Background: a hoist's control pendant has to hang at the aisle edge of the tanks, beyond the end of the boom that brings its cable. This part is the last, level piece of the reach.

- It hangs under the boom from an upright 25 mm square tube, welded to its upper face.
- At its outer end it holds a steel block, 30 mm square and 35 mm high, through which the cable passes. The block's centre is 298 mm from the upright's axis.
- The cable arches above this part and does not run through it.
- The operator may pull down on the pendant with 150 N. The end should not visibly give.
- The air is wet and corrosive.
- Yearly need: 20.

The load is small and the reach short, so a plain length of hollow section will do: 25 × 25 × 2 in S235, sawn square at both ends and painted with the outrigger. It matches the upright tube's width, which puts the walls of both in line at the weld.

The length is 302 mm. At the outer end it stops at the block's face, 298 − 15 = 283 mm from the upright's axis. At the other end it runs 19 mm past that axis, or 6.5 mm past the upright's side, so the weld can go all round. Paint does not reach far inside, so if this end stayed open, the wet air would rust the 2 mm wall unseen. A ribbed plastic insert for 25 × 25 × 2 tube, pushed in after painting, closes it.

At the upright's face a pull of 150 N gives 150 × 0.285 = 43 N m, and 43 / 1.2 cm³ = 36 MPa. Against the upright, the end moves by 150 × 298³ / (3 × 210,000 × 14,800) = 0.4 mm, which nobody will see. But the boom bends too. It is 35 × 35 × 3 and held at the mast, 1,532 mm from the block's centre, which adds 150 × (1,532³ − 298³) / (3 × 210,000 × 59,500) = 14 mm. So the end does visibly give, and the need is missed until the boom is made stiffer; a heavier section here would not help.

The part in CadQuery (millimetres):

```python
"""Outrigger tip, drawn along z with its upper face toward +y.

z = 0 is the inner end; the upright's axis crosses at z = 19, and the block's face is at z = 302.
A ribbed insert closes the inner end after painting.
TIP_START and PENDANT_X are measured across the tanks from the middle of the hoist's rail.
"""

import cadquery as cq

W, H, WALL = 25, 25, 2  # cold-formed hollow section, corner radius 2 x wall
TIP_START = 1458
PENDANT_X = 1775
EYE_W = 30
TIP_L = PENDANT_X - EYE_W / 2 - TIP_START

bore = (
    cq.Workplane("XY")
    .rect(W - 2 * WALL, H - 2 * WALL)
    .extrude(TIP_L)
    .edges("|Z")
    .fillet(WALL)
)

tube = (
    cq.Workplane("XY")
    .rect(W, H)
    .extrude(TIP_L)
    .edges("|Z")
    .fillet(2 * WALL)
    .cut(bore)
)

result = tube
```
